- Drives the first axis of a robot arm: it sits on the servo motor's shaft and turns a larger gear.
- Datum: the motor's flange face. The shaft is 19 across and 35 long, with a key 6 wide that stands 2.5 above it.
- Mating gear: module 1.5, 20° pressure angle, 51 teeth, axis 57 away, teeth from 19 to 35 above the datum.
- The pocket round it is 46 across and 37 deep. It runs in grease.
- The axis peaks at 300 N m behind a total ratio of 100 at 75 % efficiency, so 4 N m here, both ways, at up to 3,300 rpm.
- Play in the teeth shows at the arm's tip and should be small.
- 40 are needed a year.

Centre distance and module fix the count: 2 × 57 / 1.5 − 51 = 25 teeth. The tooth force is 4 / 0.01875 = 213 N, which is light, so wear over years of reversing decides the steel. 16MnCr5 is hobbed and case hardened, and the bore is ground afterwards.

The teeth are 17 wide and end flush with the shaft, so they cover the 16 mm gear fully. Each tooth is thinned by 0.08 for backlash.

Below them is a hub, 33 across and 12 long. The tooth roots lie on 33.75, so the hob runs out freely over it. The hub takes an M4 set screw at 90° to the keyway. The key carries the torque, and the screw only stops the pinion creeping along the shaft.

The keyway's roof is 12.3 from the axis. That leaves over 4 mm to the roots, more than two modules.

CAD program (CadQuery, mm):

```python
"""Pinion. z = 0 is the hub's lower end, 6 above the motor's flange face; the shaft points up."""

import math
import cadquery as cq

LEAD_IN = 0.5  # chamfer on bores, spigots and shaft ends
MOTOR_SHAFT = 19
KEY_WIDTH = 6
KEYWAY_DEPTH = 2.8  # depth of the hub's keyway
GEAR_MODULE = 1.5
PINION_TEETH = 25
BACKLASH = 0.08
PINION_WIDTH = 17
PINION_HUB = 33
PINION_HUB_LENGTH = 12


def gear(teeth, z0, width):
    """Involute teeth at 20 degrees, the first one on +x."""
    pitch_r, pressure = GEAR_MODULE * teeth / 2, math.radians(20)
    base_r, root_r, tip_r = pitch_r * math.cos(pressure), pitch_r - 1.25 * GEAR_MODULE, pitch_r + GEAR_MODULE

    def flank(r, side, k):
        lean = math.acos(min(base_r / r, 1))
        half = (math.pi * GEAR_MODULE / 2 - BACKLASH) / (2 * pitch_r) + math.tan(pressure) - pressure - math.tan(lean) + lean
        return polar(r, k + side * half * teeth / (2 * math.pi))

    def polar(r, k):
        return r * math.cos(2 * math.pi * k / teeth), r * math.sin(2 * math.pi * k / teeth)

    low = root_r + 0.4 * GEAR_MODULE
    profile = cq.Workplane("XY").workplane(offset=z0).moveTo(*flank(low, -1, 0))
    for k in range(teeth):
        profile = (
            profile.threePointArc(flank(pitch_r, -1, k), flank(tip_r, -1, k))
            .threePointArc(polar(tip_r, k), flank(tip_r, 1, k))
            .threePointArc(flank(pitch_r, 1, k), flank(low, 1, k))
            .threePointArc(polar(root_r, k + 0.5), flank(low, -1, k + 1))
        )
    return profile.close().extrude(width)


KEYWAY_TOP = MOTOR_SHAFT / 2 + KEYWAY_DEPTH

length = PINION_HUB_LENGTH + PINION_WIDTH
hub = cq.Workplane("XY").circle(PINION_HUB / 2).extrude(PINION_HUB_LENGTH)
pinion = (
    gear(PINION_TEETH, PINION_HUB_LENGTH, PINION_WIDTH)
    .union(hub)
    .faces("<Z")
    .workplane(origin=(0, 0, 0))
    .hole(MOTOR_SHAFT + 0.02)
    .faces("<Z")
    .edges(cq.selectors.RadiusNthSelector(0))
    .chamfer(LEAD_IN)
)

# DIN 6885 keyway
keyway = cq.Workplane("XY").rect(KEYWAY_TOP, KEY_WIDTH, centered=(False, True)).extrude(length)
screw_hole = cq.Workplane("XZ", origin=(0, 0, PINION_HUB_LENGTH / 2)).circle(4 / 2).extrude(-PINION_HUB / 2)

result = pinion.cut(keyway).cut(screw_hole)
```
